To the left of the vehicle's electrical cabinet the side is still open. Close it with a removable panel that also carries an emergency stop button.

Take x from the vehicle's middle and z from the floor. The cabinet's door hinges need everything up to x = 510 mm. The corner post's round begins at 950 mm, and its flat leg stands behind the panel from 895 mm. The frame's top rim has its underside at 429 mm, and no skin hangs lower than 55 mm. M8 threads wait behind the panel at x = 540 and 917 mm, each at z = 85 and 412 mm.

The button sits in a plastic cup with a 90 mm barrel, centred at x = 826, z = 370 mm, held by four M6 on an 80 mm square. People will hit it hard.

A castor turns behind the panel and never comes through its plane. It collects swarf, so leave an opening at least 280 mm wide and 150 mm high to clean it.

This is a cover, not a structural part, so it is flat 2 mm DC01, laser cut and powder coated, with no bends. It spans x = 520 to 950 mm and z = 55 to 428 mm. That stays 10 mm clear of the hinges and 1 mm under the rim.

The opening for the castor starts at the lower edge, so swarf can be swept straight out. It is 318 mm wide and 173 mm high with 88 mm corners, and leaves a leg on each side, 50 and 62 mm wide, for the lower screws.

Above it the sheet is whole, 200 mm deep, and the button's cup sits there close to the upper outer screw, which helps against a hard push. Its hole is 91 mm for the 90 mm barrel, with four 6.6 mm holes round it. Four 9 mm holes for the M8 screws let the panel be shifted slightly when it is fitted.

The model, in build123d:

```python
"""Narrow arch panel, drawn lying flat: x is the brief's x, y is its height z from the floor, and the outside lies on z = 0."""

from build123d import *

LENGTH = 2000
CORNER = 50
CLEARANCE = 55
RIM_TOP, RIM_T = 435, 6
RIM_Z = RIM_TOP - RIM_T
SKIN = 2
PANEL_TOP = RIM_Z - 1
NARROW_EDGE = 520
ARCH_X, ARCH_W, ARCH_TOP, ARCH_R = 729, 318, 228, 88
SCREW_ZS = (85, 412)
CORNER_SCREW, EDGE_SCREW = 83, 20  # from the vehicle's end at x = LENGTH / 2, and from the panel's inner edge
STOP_X, STOP_Z, CUP_PITCH = 826, 370, 80
CUP_D = 90
CLEAR = {3: 3.4, 4: 4.5, 5: 5.5, 6: 6.6, 8: 9, 10: 11, 12: 13.5, 16: 17.5, 20: 22}  # ISO 273 medium
CUP_HOLES = [(x * CUP_PITCH / 2, y * CUP_PITCH / 2) for x in (-1, 1) for y in (-1, 1)]


def arch_screws(edge):
    return [(x, z) for x in (edge + EDGE_SCREW, LENGTH / 2 - CORNER_SCREW) for z in SCREW_ZS]


edge = NARROW_EDGE

with BuildPart() as panel:
    with BuildSketch():
        with Locations((edge, CLEARANCE)):
            Rectangle(LENGTH / 2 - CORNER - edge, PANEL_TOP - CLEARANCE, align=Align.MIN)
        with Locations((ARCH_X, 0)):
            RectangleRounded(ARCH_W, 2 * ARCH_TOP, ARCH_R, mode=Mode.SUBTRACT)
        with Locations(*arch_screws(edge)):
            Circle(CLEAR[8] / 2, mode=Mode.SUBTRACT)
        with Locations((STOP_X, STOP_Z)):
            Circle(CUP_D / 2 + 0.5, mode=Mode.SUBTRACT)
            with Locations(*CUP_HOLES):
                Circle(CLEAR[6] / 2, mode=Mode.SUBTRACT)
    extrude(amount=SKIN)

result = panel.part
```
